- Two jobs: keep a flat battery inside its guard on a forearm, and let the wearer draw it out without pulling on its leads.
- Guard, inside its cloth lining: 44 mm deep, 31 mm wide, 11 mm high. It is a tube: one end is open, and its cloth cover closes the other.
- Battery: 40 x 30 x 8 mm, 22 g. Its leads leave at the open end, near one edge. It needs 1 mm of height free to swell.
- Outside, the covered roof lies 14 mm above the lining's floor. A hook-and-loop pair, 12 x 10 mm and 3.5 mm thick when closed, is centred on it 10 mm in from the open end.
- The lining's floor can be sewn near the open end, before the guard goes on.
- Arm swings, sweat, fingers in a hurry.
- Yearly need: 20.

One tape can do both jobs if it is sewn, partway along, to the lining's floor at the mouth.

The inner part runs along the floor, up behind the battery and back under the roof, and ends in an 8.5 mm tab at the mouth. Pulling the tab shortens this loop and pushes the battery out. The outer part goes up across the mouth and over the roof to the hook-and-loop pair, with 10 mm left beyond it to grip. When closed, it stops the battery within about 2.5 mm. Because the seam is on the floor, the outer part can't feed inward and let the battery slide.

The tape is 1 mm thick. Two layers and the 8 mm battery fill 10 of the 11 mm, which leaves the room to swell. At 12 mm wide it matches the patch and leaves 9 mm beside it for the leads. It is a plain strip about 145 mm long, laser-cut so that the edges don't fray.

CAD program (build123d, mm):

```python
"""Cell flap, drawn closed; the cell is the battery.

X runs into the guard from its open end at x = -22, and Y runs up from the forearm, with the top of the lining's floor at y = 24.5.
The tape's width lies along Z, with its middle at z = 0.
"""

import math
from build123d import *

RIB_GAP_W, RIB_GAP_DEPTH = 0.3, 0.25  # for ribbed tapes only; this one is plain
FOLD_R = 1.5            # centre line of a sharp fold
PATCH_L = 10
LOOP_T = 1.5
HOOK_BASE = 0.5
HOOK_H = 1.5
PAD_Y = 16.9
LINING_T, CORE_T, COVER_T = 1, 3, 1
PAD_T = LINING_T + CORE_T + COVER_T
BINDING_T = 0.6
GUARD_H = 15
GUARD_L = 44
GUARD_T = 1.5
GUARD_LINING = 0.5
GUARD_Y = PAD_Y + PAD_T + BINDING_T + GUARD_H / 2  # middle of the guard's height; it stands on 0.6 of foam tape on the forearm's pad
POUCH_T = 1
POUCH_TOP = GUARD_Y + (GUARD_H + POUCH_T) / 2
FLAP_W, FLAP_PATCH_X, FLAP_GRIP, FLAP_TAB = 12, -12, 10, 8.5


def wrapped(*rounds):
    """A tape's centre line past rounds (x, y, radius): a positive radius turns left, and the ends have none."""
    runs = []
    for (x0, y0, r0), (x1, y1, r1) in zip(rounds, rounds[1:]):
        heading = math.atan2(y1 - y0, x1 - x0) - math.asin((r1 - r0) / math.hypot(x1 - x0, y1 - y0))
        left = Vector(-math.sin(heading), math.cos(heading))
        runs.append(Edge.make_line(Vector(x0, y0) - left * r0, Vector(x1, y1) - left * r1))
    edges = [runs[0]]
    for before, after in zip(runs, runs[1:]):
        edges += [Edge.make_tangent_arc(before @ 1, before % 1, after @ 0), after]
    return edges


def folded(radius, *corners):
    """A tape's centre line through corners (x, y), each rounded."""
    rounds = []
    for a, b, c in zip(*(map(Vector, corners[k:]) for k in range(3))):
        come, go = (b - a).normalized(), (c - b).normalized()
        centre = b + (go - come).normalized() * (radius / math.cos(math.radians(come.get_angle(go)) / 2))
        rounds.append((centre.X, centre.Y, math.copysign(radius, come.cross(go).Z)))
    return wrapped((*corners[0], 0), *rounds, (*corners[-1], 0))


def rib_lines(width, ribs):
    """Where the furrows between an elastic's ribs lie across it."""
    return [width * (k / ribs - 0.5) for k in range(1, ribs)]


BOARD_HEIGHT = LOOP_T + HOOK_H + HOOK_BASE


def flap_path():
    """Sewn to the lining's floor at the guard's mouth. Its outer end runs up across the mouth onto a hook-and-loop patch, and shuts the cell in.
    Its inner end runs round the cell and back, and hangs free behind the outer one: a tab that draws the cell out."""
    inside, top = GUARD_H / 2 - GUARD_T - GUARD_LINING - POUCH_T / 2, POUCH_TOP + POUCH_T + BOARD_HEIGHT
    far, near, tab = (GUARD_L - POUCH_T) / 2 - 0.2, -GUARD_L / 2 - POUCH_T, (POUCH_T - GUARD_L) / 2
    return folded(FOLD_R, (tab, GUARD_Y + inside - FLAP_TAB), (tab, GUARD_Y + inside), (far, GUARD_Y + inside), (far, GUARD_Y - inside), (near, GUARD_Y - inside),
                  (near, top), (FLAP_PATCH_X + PATCH_L / 2 + FLAP_GRIP, top))


path = flap_path()
width = FLAP_W
thick = POUCH_T
ribs = 1

start = Plane(path[0] @ 0, x_dir=(0, 0, 1), z_dir=path[0] % 0)
with BuildPart() as part:
    with BuildSketch(start) as section:
        Rectangle(width, thick)
        if ribs > 1:
            with Locations(*[(u, thick / 2) for u in rib_lines(width, ribs)]):
                Rectangle(RIB_GAP_W, 2 * RIB_GAP_DEPTH, mode=Mode.SUBTRACT)
    sweep(section.sketch, Wire(path))

result = part.part
```
